This cover closes the rod end of a small air cylinder, guides the rod and takes the thrust of a return spring. The datum is the barrel's front face; "behind" means into the barrel.

- Barrel: 40 mm bore. Air enters through a 1.4 mm hole in its wall, 10.5 mm behind.
- In front: a bonnet with a recess 47 mm across and 1.9 mm deep. The barrel must clamp the cover there, and the cover centres one on the other.
- Rod: 11.95 mm, sliding 14 mm. Bush 12 x 14 x 10 mm, seal 12 x 2.5 mm.
- Barrel seal: 37 x 1.5 mm.
- Spring: 25 mm outside, its end 5 mm behind, pushing backwards with up to 295 N.
- Piston: comes to 23 mm behind and must not touch the cover.

Air is at 6 bar and pushes forwards with 690 N. Bakes reach 120 °C. 2,000 a year.

Rod, bush, spring and barrel all have to run true to each other. I turn the cover from 6061 bar, with bores and seats in one chucking.

A brim 46.9 mm across and 2 mm thick sits in the bonnet's recess. It stands 0.1 mm proud, so the barrel clamps it. Behind it a 39.9 mm plug, 5.5 mm long, carries the barrel seal in a groove with a 37.7 mm root, which squeezes the 1.5 mm cord by 23%.

The rest is a 32 mm nose that ends 21.5 mm behind, 1.5 mm short of the piston. The 4 mm gap round the nose lets air from the wall hole reach the piston.

A 25.6 mm pocket seats the spring. The bush is pressed in directly behind it. The rod seal lies near the nose's end in a groove 16.4 mm across; its squeeze is only about 11%, to keep drag low.

The model, in CadQuery:

```python
"""Front cover."""

import cadquery as cq

EDGE = 0.3
SLIP = 0.1
DISC_D = 82
STEM_D = 12
BORE = 40
FRONT_COVER_T = 5.5
THIN_GROOVE_W = 2
THIN_GROOVE_DEEP = 1.15
GROOVE_W = 3.15
GROOVE_DEEP = 2.2
BRIM_D = 47
BRIM_T = 2
POCKET_D = 25.6
POCKET_DEEP = 5
GUIDE_D, GUIDE_L, BUSH_D, BUSH_L, ROD_HOLE = 32, 21.5, 14, 10, 12.3
LAND = 1.6


def disc(d, z, length):
    """A round step on the z axis, from z over a signed length."""
    return cq.Workplane("XY", origin=(0, 0, z)).circle(d / 2).extrude(length)


def groove(root_d, z, width):
    """A groove all round the outside, from z over a signed width."""
    return cq.Workplane("XY", origin=(0, 0, z)).circle(DISC_D / 2).circle(root_d / 2).extrude(width)


def rims(*places):
    """Picks the circular edges at these (diameter, z)."""
    return lambda e: any(
        abs(2 * e.radius() - d) < 0.01 and abs(e.Center().z - z) < 0.01 for d, z in places
    )


cover = (
    disc(BORE - SLIP, 0, -FRONT_COVER_T)
    .union(disc(BRIM_D - SLIP, 0, BRIM_T))  # centres the cylinder on the bonnet
    .union(disc(GUIDE_D, 0, -GUIDE_L))
    .cut(groove(BORE - 2 * THIN_GROOVE_DEEP, LAND - FRONT_COVER_T, THIN_GROOVE_W))
    .cut(disc(POCKET_D, BRIM_T, -BRIM_T - POCKET_DEEP))  # seats the spring
    .cut(disc(ROD_HOLE, 0, -GUIDE_L))
    .cut(disc(BUSH_D, -POCKET_DEEP, -BUSH_L))
    .cut(disc(STEM_D + 2 * GROOVE_DEEP, LAND - GUIDE_L, GROOVE_W))
    .edges("%CIRCLE")
    .filter(
        rims(
            (BRIM_D - SLIP, BRIM_T),
            (POCKET_D, BRIM_T),
            (BUSH_D, -POCKET_DEEP),
            (BORE - SLIP, -FRONT_COVER_T),
            (GUIDE_D, -GUIDE_L),
        )
    )
    .chamfer(EDGE)
)

result = cover
```
